An 88.8 V battery rail, 600 A at peak, has its minus side gathered on one copper bar. The bar needs an insulating base on a plywood tray 5 mm thick. Datum: the bar's centre, X along it, Y forward.
- Bar: 152 x 20 x 8 mm. Six M6 terminal threads lie at 22 mm pitch from X -55 to 55, and their screws stand out 4 mm below it.
- Two M4 x 16 screws hold the bar down at X ±69.
- Cable lugs reach forward to Y 22.5. A cover 2.5 mm thick sits over bar and lugs.
- Tray and cover both have 4.5 mm holes at (±44, -20), for M4 x 16 screws from below and M4 x 10 from above.
- Free room on the tray: Y -33 to 30, X ±105.
- No screw in the bar may reach the tray.
- The bar gets warm. 60 a year.

The base must insulate, hold threads and stay stiff next to warm copper. Phenolic laminate does all three, where a thermoplastic would creep under the screws. At 60 a year it is milled from plate.

It measures 160 x 54 x 20 mm, which carries the cover's edges beyond the lugs and fits the room. A groove 20.4 mm wide and 6 mm deep locates the bar and keeps it from turning when a lug is tightened. The bar stands 2 mm proud, so the lugs lie on copper.

Under each terminal an 8 mm hole takes the 4 mm of protruding screw. The bar's own screws go 8 mm into the 14 mm left below the groove, so they end 6 mm above the tray.

The two threads at (±44, -20) run right through. The tray's screws fill 11 mm from below and the cover's 7.5 mm from above, 18.5 mm of the 20, so they never meet.

The model, in CadQuery:

```python
"""Bus block. The origin lies on the tray, 18 mm below the bar's centre; Z is up."""

import cadquery as cq

BUS_BLOCK = (160, 54, 20)
BUS_SLOT = 20.4
BUS_GROOVE = 6
BUS_TERMINALS, BUS_SCREWS, BLOCK_SCREWS = range(-55, 56, 22), (-69, 69), ((-44, -20), (44, -20))

result = (
    cq.Workplane("XY")
    .box(*BUS_BLOCK, centered=(True, True, False))
    .edges("|Z")
    .fillet(4)
    .faces(">Z")
    .workplane()
    .rect(BUS_BLOCK[0], BUS_SLOT)
    .cutBlind(-BUS_GROOVE)
    .pushPoints([(x, 0) for x in BUS_TERMINALS])
    .hole(8)
    .pushPoints([*((x, 0) for x in BUS_SCREWS), *BLOCK_SCREWS])
    .hole(4)
)
```
